A toy rover's front wheels each hang on a swinging leg, which lets them follow small bumps. Datum: the pivot axis; x is the distance outward from the rover's middle plane, in mm.

- Pivot: a fixed pin with a neck 4.4 across from x 15.1 to 17.3, then a flange 7.6 across and 1.3 thick.
- Stop: a fixed peg 2.4 across, 7.5 from the pivot on the leg's middle line, reaching x 16.2. It must end the swing 10 degrees each way.
- Wheel axle: 27.5 from the pivot. A hub disc, 11.4 across and 1 thick, is pressed in from the inner side with its outer face at x 17.3. Its root, 5.2 across, reaches x 19.3, and barbs 5 across pass ahead of it.
- The wheel's hub runs against the leg at x 19.3; its teeth, 12.1 across, start at x 19.6.
- The body's flank reaches x 15.1.
- The toy's arm sits above the pivot: its fixed axle, 4.5 across, stands 7.6 from the pivot axis, and its shoulder turns over the leg's pivot end from x 18.8 outward.
- Wheel load up to 0.5 N.
- One shape for both flanks; 200,000 a year.

The load is small: 0.5 N at 27.5 mm puts 0.5 × 27.5 / 7.5 = 1.8 N on the stop. Moulded ABS carries that easily, so the neighbours set the shape.

The leg is 7 mm wide. A channel in its inner face, 5 mm wide and 1.1 mm deep, takes the stop peg: (5 − 2.4) / 2 = 1.3 mm of free way at 7.5 mm is 10 degrees. The stop thus needs no room outside the leg.

At the pivot the eye is 1.9 mm thick on a 2.2 mm neck, with a 4.6 mm bore, so it swings freely. The pin's flange sinks into a recess. The eye's radius of 5 mm leaves 7.6 − 4.5 / 2 − 5 = 0.35 mm to the axle of the toy's arm, and its outer face at x 18.4 stays 18.8 − 18.4 = 0.4 mm short of the shoulder.

At the wheel end a 14.2 mm boss takes the disc from behind. The root's hole is six-sided, 5.12 mm across flats, which grips the root and lets the barbs through. A spigot 8.2 mm across stands 0.9 mm out of the boss as the wheel's thrust face and keeps the teeth clear. The leg is symmetrical about its length, so one mould serves both flanks.

The model, in CadQuery:

```python
"""Leg."""

from math import cos, hypot, radians
import cadquery as cq

DRAFT = 1.0  # degrees: walls
CRUSH = 0.08  # a round peg over the flats of its six-sided hole: more than the mouldings scatter, less than splits the boss
PLAY = 0.2  # a running fit
GAP = 0.1
LEAD = 0.3  # lead-in chamfer
WHEEL_R = 13
FRONT_AXLE = (-34.5, WHEEL_R)
LEG_PIVOT = (-12.5, 29.5)
LEG_IN = 15.3
WEB_IN = 17.3
WEB_OUT = 18.4
SPIGOT_END = 19.3
WHEEL_BOSS_R = 7.1
DISC_R = 5.7
AXLE_ROOT = 5.2
SPIGOT_D = 8.2
LEG_LONG = hypot(FRONT_AXLE[0] - LEG_PIVOT[0], FRONT_AXLE[1] - LEG_PIVOT[1])
LEG_WIDE, LEG_CHANNEL, CHANNEL_DEEP, LEG_EYE_R = 7, 5, 1.1, 5
PIN_HEAD = 7.6
PIN_BORE = 4.6


def side(x, y=0):
    """Seen from the left: (y, z)."""
    return cq.Workplane("YZ", origin=(x, y, 0))


def spun(y, profile):
    """A profile of (radius, x) revolved about the line along x at y."""
    return (
        cq.Workplane("XY", origin=(0, y, 0))
        .polyline([(x, r) for r, x in profile])
        .close()
        .revolve(360, (0, 0), (1, 0))
    )


def spindle(y, inner_face):
    """The boss that carries a wheel, and the room in it for the hub disc, whose barbs pass the spigot freely."""
    r = SPIGOT_D / 2
    boss = spun(y, [
        (0, inner_face),
        (WHEEL_BOSS_R, inner_face),
        (WHEEL_BOSS_R - 0.08, WEB_OUT - LEAD),
        (WHEEL_BOSS_R - 0.4, WEB_OUT),
        (r, WEB_OUT),
        (r, SPIGOT_END - 0.2),
        (r - 0.2, SPIGOT_END),
        (0, SPIGOT_END),
    ])
    d = AXLE_ROOT - CRUSH
    recess = spun(y, [
        (0, inner_face),
        (DISC_R + 0.3, inner_face),
        (DISC_R + PLAY, WEB_IN),
        (d / 2 + LEAD, WEB_IN),
        (d / 2 - GAP, WEB_IN + LEAD + GAP),
        (0, WEB_IN + LEAD + GAP),
    ])
    # Six-sided, so that a round peg beds into the flats without splitting the boss
    peg_hole = side(WEB_IN, y).polygon(6, d / cos(radians(30))).extrude(SPIGOT_END - WEB_IN)
    return boss, recess.union(peg_hole)


def make_leg():
    """About its pivot, pointing along +y. Left and right are the same."""
    boss, room = spindle(LEG_LONG, LEG_IN)
    bar = side(LEG_IN, LEG_LONG / 2).rect(LEG_LONG, LEG_WIDE).extrude(WEB_OUT - LEG_IN - 0.5, taper=DRAFT)
    edge = side(WEB_OUT - 0.5, LEG_LONG / 2).rect(LEG_LONG, LEG_WIDE - 2 * 0.7).extrude(0.3, taper=20)
    eye = side(LEG_IN).circle(LEG_EYE_R).extrude(WEB_OUT - LEG_IN, taper=DRAFT)

    # Channel, whose walls meet the stop peg
    start, end = LEG_EYE_R + 0.3, LEG_LONG - WHEEL_BOSS_R
    channel = (
        side(LEG_IN, (start + end) / 2)
        .placeSketch(cq.Sketch().rect(end - start, LEG_CHANNEL).vertices().fillet(0.4))
        .extrude(CHANNEL_DEEP)
    )

    # Eye, and the recess for the pin's flange
    seat = WEB_IN - GAP
    pin_hole = spun(0, [
        (0, WEB_OUT),
        (PIN_HEAD / 2 + 0.2, WEB_OUT),
        (PIN_HEAD / 2 + 0.2, seat),
        (PIN_BORE / 2 + LEAD, seat),
        (PIN_BORE / 2, seat - LEAD),
        (PIN_BORE / 2, seat - 3),
        (0, seat - 3),
    ])

    return bar.union(edge).union(eye).cut(channel).union(boss).cut(room).cut(pin_hole)


result = make_leg()
```
